- Joins a gearmotor to the bearing housing of a robot's wheel, and keeps the motor's shaft in line with the axle.
- Gearhead: 42 mm across, with a pilot 28 mm across and 2 mm high, and four M4 threads 10 mm deep on a 35 mm circle. Its 12 mm shaft carries a key that reaches 7.5 mm from the axis.
- Housing: a face at least 56 mm square, 6 mm from the gearhead's face. It has a centring seat 46 mm across and 2.5 mm deep, with a 34 mm bore beyond, and M4 threads at ±21.5 mm in both directions.
- The axle begins 9 mm from the gearhead's face and is 22 mm across.
- Torque reaction up to 4.5 N m; the motor weighs 0.75 kg and hangs free.
- Fifteen a year.

Two centrings decide this part: the gearhead's pilot on one side, the housing's seat on the other. It is milled from aluminium plate in two set-ups, as each side has its own.

The plate is 56 mm square and 6 mm thick. A spigot 2 mm high enters the housing's seat, and a 28.02 mm recess takes the gearhead's pilot. The 18 mm bore between them passes the shaft with its key.

The gearhead's screws go in from the spigot side, before the unit is closed. Only 0.5 mm is left there to the floor of the housing's seat, so their heads are countersunk flush. M4 x 16 screws reach 8 mm into the gearhead.

The four outer screws come from the motor's side. At 30.4 mm from the axis their heads clear the gearhead by about 6 mm, so a motor can be changed with its flange. Each carries 4.5 N m / (4 x 30.4 mm) = 37 N.

The model, in CadQuery:

```python
"""Motor flange."""

import cadquery as cq

CLEAR = {3: 3.4, 4: 4.5, 5: 5.5, 6: 6.6}  # ISO 273 medium
SINK = 2.24  # an ISO 10642 head, in diameters
GEAR_PILOT = 28
GEAR_PCD = 35
FLANGE_T, SPIGOT_D, SPIGOT_L, FLANGE_SCREW = 6, 46, 2, 21.5
HOUSING_W = 56

result = (
    cq.Workplane("XY")
    .box(HOUSING_W, HOUSING_W, FLANGE_T, centered=(True, True, False))
    .edges("|Z")
    .fillet(5)
    .faces(">Z")
    .workplane(origin=(0, 0, 0))
    .circle(SPIGOT_D / 2 - 0.02)
    .extrude(SPIGOT_L)
    .faces(">Z")
    .edges()
    .chamfer(0.3)
    .faces("<Z")
    .workplane(origin=(0, 0, 0))
    .hole(GEAR_PILOT + 0.02, 2.5)
    .faces(">Z")
    .workplane(origin=(0, 0, 0))
    .hole(18)
    .faces(">Z")
    .workplane(origin=(0, 0, 0))
    .polarArray(GEAR_PCD / 2, 0, 360, 4)
    .cskHole(CLEAR[4], SINK * 4, 90)
    .faces("<Z")
    .workplane(origin=(0, 0, 0))
    .rarray(2 * FLANGE_SCREW, 2 * FLANGE_SCREW, 2, 2)
    .hole(CLEAR[4], FLANGE_T)
)
```
